This piece joins the roll drive in a small robot's elbow to the forearm tube, and carries 15 N m of twist and 18 N m of bending at the neck bearing. Measured forward from the drive's output face, there are an 8 mm pilot 1.5 high, four M3 threads and two 3 mm dowels 3 high on a 7.25 mm radius; a fixed 25.6 mm bore to pass; a 25 x 37 x 7 bearing from 18.5 to 25.5; and the tube, 38 mm in bore for 32 mm, starting at 26. M2.5 screws enter the tube 25° to each side of bottom, at 32 and 52, and a 4.5 mm cable comes in through a snap guide at the top, at 43.5, and runs on forward; the shop needs 400 a year.

Everything here lies round one axis, so it is turned from 7075 and then cross-drilled and slotted.

The floor on the drive is 4 mm thick. At 15 N m each dowel carries 15,000 / (2 x 7.25) = 1,030 N, or 115 MPa on its 3 x 3 mm of contact, which suits the harder alloy. A 20.8 mm bore above it lets the M3 heads in, since they reach 10 mm from the axis.

The neck is 24.6 mm across. It clears the fixed bore by 0.5 all round and lets the bearing slide up to its 25.01 mm journal and shoulder. The wall under the bearing is 2.1 mm, and 18 N m gives 18,000 / 800 = 22 MPa.

The front spigot is 37.96 mm across and 32 long, which leaves a thin film for adhesive. Its 4.5 mm wall holds the M2.5 threads. A 10 mm slot, open at the front, clears the cable guide's barbs.

The part in CadQuery (millimetres):

```python
"""Forearm adapter. z = 0 is the drive's mounting face, 3 behind its output face; +z points forward along the arm and -x points up."""

import math
import cadquery as cq

SLIP = 0.02
SEAT = 0.01  # bearing rings: tight, or on the ring that floats loose by as much
BOND = 0.04
LEAD = 0.3  # lead-in chamfer
SEAM = 0.5  # between links that turn on each other
SUNK = 0.2  # screws under a curved face or a seating one
CLEAR = {1.6: 1.8, 2: 2.2, 2.5: 2.9, 3: 3.4, 4: 4.5}
WALL = 2.5  # of the flange that a drive is screwed to
HUB = WALL + SEAM  # output face
SPIGOT = 8

# the small drive's output: two dowels and four screws on one circle
OUTPUT_R = 7.25
OUTPUT_M = 3

NECK_END, FOREARM_R = 90, 21
ROLL_X = 61.5
NECK_BEARING = (25, 37, 7)
TUBE_SEAT = 38
TUBE_SEAT_L = 32
TUBE_SCREWS, TUBE_SCREW_X = (-25, 25), (96.5, 116.5)  # under the forearm
LOOP_X = 108
LOOP_SLOT = 10

neck = NECK_END - ROLL_X
end, journal = neck + SEAM + TUBE_SEAT_L, (NECK_BEARING[0] + SEAT) / 2
pilot_r, seat_r = (SPIGOT + SLIP) / 2, (TUBE_SEAT - BOND) / 2
seat = 4

# half section (radius, z)
adapter = (
    cq.Workplane("XZ")
    .polyline([
        (pilot_r, HUB), (journal - 0.2, HUB), (journal - 0.2, neck - 8), (journal, neck - 7.5),
        (journal, neck), (journal + 1.5, neck), (journal + 1.5, neck + SEAM), (seat_r, neck + SEAM),
        (seat_r, end), (14.5, end), (14.5, neck + 3), (10.4, neck + 3), (10.4, HUB + seat), (pilot_r, HUB + seat),
    ])
    .close()
    .revolve(360, (0, 0), (0, 1))
)
adapter = adapter.faces(">Z").edges().chamfer(LEAD)
adapter = adapter.faces("<Z").edges(cq.selectors.RadiusNthSelector(-1)).chamfer(LEAD)

# dowel and screw holes in the seat that lies on the drive's output
output = cq.Workplane("XY", origin=(0, 0, HUB))
dowels = output.pushPoints([(-OUTPUT_R, 0), (OUTPUT_R, 0)]).circle((OUTPUT_M + SLIP) / 2).extrude(seat)
screws = output.rarray(OUTPUT_R, OUTPUT_R * math.sqrt(3), 2, 2).circle(CLEAR[OUTPUT_M] / 2).extrude(seat)
adapter = adapter.cut(dowels).cut(screws)

# tube screws
tube_holes = (
    cq.Workplane("YZ", origin=(FOREARM_R - SUNK - 7, 0, 0))
    .pushPoints([(0, x - ROLL_X) for x in TUBE_SCREW_X])
    .circle(2.5 / 2)
    .extrude(7)
)
for a in TUBE_SCREWS:
    adapter = adapter.cut(tube_holes.rotate((0, 0, 0), (0, 0, 1), a))

# loop slot, open at the front
slot = cq.Workplane("XY", origin=(0, 0, LOOP_X - ROLL_X - LOOP_SLOT / 2)).box(
    TUBE_SEAT, LOOP_SLOT, TUBE_SEAT_L, centered=(False, True, False)
)
adapter = adapter.cut(slot.translate((-TUBE_SEAT, 0, 0)))

result = adapter
```
